Needed: the side member of a two-roller bogie that presses a crawler's track on to glass. Two of them, 85 mm apart, hold the rollers between them. One design serves all four places in the machine.

- Pivot: a fixed 11.94 mm axle, dry.
- Roller axles: 63 mm fore and aft of the pivot, 18.2 mm below it. Their 10 mm ends butt on the part's inner face and have M5 threads.
- A fixed stop, 10 mm round, stands level with the pivot and 30 mm from it, on either hand depending on the place. It must limit the swing to between 5 and 6 degrees each way.
- Room outward from the axle ends: 8 mm to a fixed plate.
- The track passes 21 mm from each roller axis.
- Worst load: 250 N on one roller, with the bogie against its stop.
- Water and grit; 800 a year.

The pivot runs dry in water, so I cut the part from 6 mm acetal sheet. The plastic is its own bearing: the pivot hole is reamed to 12 mm, 0.06 over the axle.

The outline joins a 24 mm radius, centred 11 mm above the pivot, to 14 mm radii round the roller axles, which stay 7 mm inside the track's path. The axle screws are countersunk, since only 2 mm remains to the plate.

A 16 mm hole round the 10 mm stop leaves 3 mm each way, and 3 mm at 30 mm is 5.7 degrees. There is one on each side of the pivot, so that the part fits any place.

The worst bending comes when the loaded roller is opposite the stop: 250 x 63 = 15,750 N mm at the pivot hole. Even if one rocker takes it all, that is about 9 MPa, small for acetal.

The model, in build123d:

```python
"""Rocker."""

from math import acos, atan2, cos, hypot, pi, sin
from build123d import *

ROLLER_X = 63
ROLLER_DROP = 18.2
ROCKER_T = 6
BOGIE_STOP, BOGIE_STOP_D = 30, 16
CLEAR = {3: 3.4, 4: 4.5, 5: 5.5, 6: 6.6}
SUNK = 2.24  # ISO 10642 head, in diameters


def wraps(circles):
    """For a loop run anticlockwise round circles (x, y, r): each circle with the angles at which the loop meets and leaves it."""
    leaves = [atan2(y1 - y0, x1 - x0) - acos((r0 - r1) / hypot(x1 - x0, y1 - y0)) for (x0, y0, r0), (x1, y1, r1) in zip(circles, circles[1:] + circles[:1])]
    return [(Vector(x, y), r, leaves[k - 1], leaves[k - 1] + (leaves[k] - leaves[k - 1]) % (2 * pi)) for k, (x, y, r) in enumerate(circles)]


def radial(angle):
    return Vector(cos(angle), sin(angle))


def hull(circles, grow=0, plane=Plane.XY):
    """The face inside a taut loop round circles."""
    arcs = [[c + radial(a) * (r + grow) for a in (meet, (meet + leave) / 2, leave)] for c, r, meet, leave in wraps(circles)]
    return plane * Face(Wire([e for arc, following in zip(arcs, arcs[1:] + arcs[:1]) for e in (Edge.make_three_point_arc(*arc), Edge.make_line(arc[2], following[0]))]))


ROLLER_ENDS = [(s * ROLLER_X, -ROLLER_DROP) for s in (-1, 1)]
ROCKER_BORE = 12

with BuildPart() as rocker:
    for x, z in ROLLER_ENDS:
        extrude(hull([(0, 11, 24), (x, z, 14)]), amount=ROCKER_T)
    Hole(ROCKER_BORE / 2)
    with Locations((-BOGIE_STOP, 0), (BOGIE_STOP, 0)):
        Hole(BOGIE_STOP_D / 2)
    with Locations(*[(x, z, ROCKER_T) for x, z in ROLLER_ENDS]):
        CounterSinkHole(CLEAR[5] / 2, SUNK * 5 / 2, counter_sink_angle=90)

result = rocker.part
```
